Each of a cart's two free-running rear wheels turns on a fixed 20 mm axle, in two 6004 bearings (20 x 42 x 12 mm) whose outer faces are 60 mm apart. An axle nut clamps the inner rings with up to 15 kN. Something between those rings must carry that clamp past the balls. The hub turning round it has a 36 mm bore there, which ends in two shoulders 36 mm apart that seat the outer rings, and the inner rings' faces are about 27 mm across. Two a year, indoors, sealed in by the bearings.

With 60 mm over the bearings and 12 mm for each, 36 mm is left between the inner rings, and that is the length. The length and the two end faces matter most. If the sleeve were shorter than the distance between the hub's shoulders, the clamp would go through the balls, so it is faced to 0 to 0.05 mm over that distance, measured on its own hub. If the end faces weren't parallel, the clamp would tilt the rings. The sleeve is turned from S235 bar, parted off and faced.

The bore is 20.2 mm, so it slides over the axle without locating on it. The outside is 26 mm, which stays on the inner ring's face and leaves 5 mm to the turning hub. The edges are chamfered 0.3 mm, and the corner at the inner ring's bore takes up to 1 mm a side, so the end faces bear between 22 and 25.4 mm at the least, or 127 mm². The clamp gives 15,000 / 127 = 118 MPa there, well under the steel's 235 MPa. It needs no coating inside a closed hub.

The part in build123d (millimetres):

```python
"""Rear hub sleeve."""

from build123d import *

HUB_HALF = 30
AXLE_SLEEVE = 26
AXLE_D = 20


def turned(steps, bores=(), start=0, edge=0.4):
    """Half section about z. Steps and bores run upward from start as (diameter, length); a third figure is that step's own chamfer."""
    def run(stack):
        z, points = start, []
        for d, long, *own in stack:
            points += [(d / 2, z, *(own or [edge])), (d / 2, z + long, *(own or [edge]))]
            z += long
        return points

    corners = run(steps) + run(bores or [(0, sum(s[1] for s in steps))])[::-1]
    points = []
    for a, b, c in zip(corners[-1:] + corners, corners, corners[1:] + corners[:1]):
        here, back, on = Vector(b[:2]), Vector(a[:2]) - Vector(b[:2]), Vector(c[:2]) - Vector(b[:2])
        size = min(b[2], 0.35 * back.length, 0.35 * on.length) if b[2] <= edge else b[2]
        broken = b[0] > 0 and on.cross(back).Z > 0 and size > 0.1
        points += [here + back.normalized() * size, here + on.normalized() * size] if broken else [here]
    with BuildSketch(Plane.XZ) as section:
        Polygon(*points, align=None)
    return section.sketch


BEARINGS = {6001: (12, 28, 8), 6004: (20, 42, 12), 6205: (25, 52, 15), 6801: (12, 21, 5), 6804: (20, 32, 7), 6805: (25, 37, 7)}
bore = AXLE_D + 0.2
outside = AXLE_SLEEVE
long = 2 * HUB_HALF - 2 * BEARINGS[6004][2]

with BuildPart() as sleeve:
    revolve(turned([(outside, long)], [(bore, long)], edge=0.3), Axis.Z)

result = sleeve.part
```
